This shaft drives the three chains of a hopper's floor conveyor. Datum: the middle sprocket's teeth; positions along the axis, + toward the drive side.

- Sprockets: teeth at -500, 0 and +500, bore 50.8 mm, hubs reaching 52 mm toward +, 12.7 mm square keys, all in step.
- Chain wheel: teeth at +680, same bore and key width, hub from +665 to +794.
- Bearings: 50.8 mm inserts centred at ±631, the outer end of the far one at -664.
- Two plain half bearings support the shaft, from -100 to -75 and from -65 to -40.
- Worst case, a jam: a clutch lets through 2560 N m. The three chains then pull 38 kN together and the wheel's chain 11.7 kN.
- Speed 5.5 rpm; wet, acid dust.
- 60 a year.

In a jam the whole 2560 N m passes through the shaft between the wheel and the first sprocket. The bores fix the diameter at 50.8 mm, so the twist is 16 × 2560 N m / (π × 50.8³) = 99 MPa, and only the material is mine to choose.

The wheel's chain also pulls 49 mm outside the bearing and adds 45 MPa of bending there. Between the bearings I estimate up to 95 MPa, still to be tested. With keyseats sharpening these stresses, plain carbon steel leaves too little in hand. I take 42CrMo4 bar that comes quenched and tempered, so nothing is hardened or straightened afterwards.

The bar is sawn to 1467 mm, from -668 to +799, and keeps one diameter. Three keyseats of 57 mm serve the sprockets. The wheel alone carries the full torque, so its keyseat is 127 mm long, nearly the whole hub. All four lie in one line and are milled in one setting.

The model, in CadQuery:

```python
"""Drive shaft. Of bar that comes quenched and tempered: on its three bearings the slipping clutch bends it to 95 MPa and twists it to 100."""

import cadquery as cq

CHAIN_Y = 500
SHAFT_D = 50.8
SHAFT_Y = 668
DRIVE_CHAIN_Y = 680

CHAINS = (-CHAIN_Y, 0, CHAIN_Y)
KEY_SIZES = {SHAFT_D: (12.7, 12.7, 7.15)}
KEY_LENGTH = {"Large key": 57, "Wheel key": 127}
FLOOR_KEYS = [("Large key", y + 23) for y in CHAINS]
SHAFTS = {"Drive shaft": (SHAFT_D, -SHAFT_Y, DRIVE_CHAIN_Y + 119, FLOOR_KEYS + [("Wheel key", DRIVE_CHAIN_Y + 50)])}
LEAD_IN = 0.5
name = "Drive shaft"

d, start, end, keys = SHAFTS[name]
width, _, depth = KEY_SIZES[d]
shaft = (
    cq.Workplane("XY", origin=(0, 0, start))
    .circle(d / 2)
    .extrude(end - start)
    .faces("<Z or >Z")
    .edges()
    .chamfer(LEAD_IN)
)
for key, z in keys:
    keyway = (
        cq.Workplane("YZ", origin=(d / 2 - depth, 0, z))
        .slot2D(KEY_LENGTH[key], width, 90)
        .extrude(d / 2 + depth)
    )
    shaft = shaft.cut(keyway)

result = shaft
```
